ON and OFF buttons on a breaker's front need a hinged guard that leaves them visible, opens by 110° and can be padlocked shut; 2,000 a year. It hangs in a raised rim, 91 mm wide inside, which reaches from 3.5 mm above the hinge axis to 71.5 mm below and stands 2.5 mm in front of it; the cover's face is 2.5 mm behind the axis. Two 2 mm hinge pins, pressed in through the rim's sides once the flap is in place, stand 5.5 mm in from them. A fixed padlock eye, 3 mm thick, rises 13 mm from the face, 45 mm from the rim's left side, between 42 and 62 mm below the axis, with its 5.5 mm hole centred 5.9 mm in front of the axis.

The buttons must be seen, so the flap is clear polycarbonate, injection moulded, tough enough for a panel only 2 mm thick.

A round bead, 4.4 mm across, forms the hinge. It clears the face by 0.3 mm at any angle and is 90 mm long, 0.5 mm short of the rim on each side. The pin holes are drilled 6 mm deep, for the 5 mm of pin that enter them.

The eye stands through a slot 4.4 mm wide. As the flap swings, the eye's lower front corner is the critical point: √(62² + 10.5²) = 62.9 mm from the axis. The slot ends 64 mm down, so it passes. Closed, the flap's front is 2 mm before the axis and the eye's hole begins at 3.1 mm, so a shackle lies just in front and holds the flap shut.

The lower edge stops 1 mm above the rim. A lip 30 mm wide stands 4 mm out there, in front of the rim, for a fingertip.

CAD program (CadQuery, mm):

```python
"""Button flap. Hangs over both buttons; the cover's eye stands through it, and a padlock there keeps it shut.

Drawn closed, in its place on the breaker: x runs to the right, y to the rear, z up.
The hinge axis lies at y = -43.5, z = 292, and the inside of the rim's left side at x = -35.5.
"""

import cadquery as cq


def grown(span, by):
    return (span[0] - by, span[1] + by)


SIDES = (-1, 1)
DRAFT = 1
BUTTON_XS = (-14.5, 33.5)
COVER_Y = (-41, -2)
COVER_T = 2.5
RIM = ((-38, 58), (218, 298))
COVER_EYE_Z = (230, 250)
FLAP_HINGE = (COVER_Y[0] - 2.5, 292)
FLAP_BEAD = 4.4
FLAP_T = 2
FLAP_PIN = (2, 8)


def rounded(width, height, r, corners=None):
    """A centred rectangle with the selected corners rounded by r."""
    return cq.Sketch().rect(width, height).vertices(corners).fillet(r)


(y, z), wide, low = FLAP_HINGE, grown(RIM[0], -COVER_T - 0.5), RIM[1][0] + COVER_T + 1
left, right = grown(wide, -1)
middle = sum(wide) / 2

flap = (
    cq.Workplane("XZ", origin=(middle, y, (low + z) / 2))
    .placeSketch(rounded(right - left, z - low, 2, "<Y"))
    .extrude(FLAP_T, taper=DRAFT)
)

bead = cq.Workplane("YZ", origin=(wide[0], y, z)).circle(FLAP_BEAD / 2).extrude(wide[1] - wide[0])
flap = flap.union(bead)

# finger lip
lip = (
    cq.Workplane("XZ", origin=(middle, y - FLAP_T, low + 1.8))
    .placeSketch(rounded(30, 1.6, 0.5))
    .extrude(2 * FLAP_T, taper=DRAFT)
)
flap = flap.union(lip)

eye = grown(COVER_EYE_Z, 2)
slot = (
    cq.Workplane("ZX", origin=(sum(BUTTON_XS) / 2, y - FLAP_T, sum(eye) / 2))
    .placeSketch(rounded(eye[1] - eye[0], 4.4, 1))
    .extrude(FLAP_T, taper=DRAFT)
)
flap = flap.cut(slot)

for x, s in zip(wide, SIDES):
    pin = cq.Workplane("YZ", origin=(x, y, z)).circle((FLAP_PIN[0] + 0.1) / 2).extrude(-s * 6)
    flap = flap.cut(pin)

result = flap
```
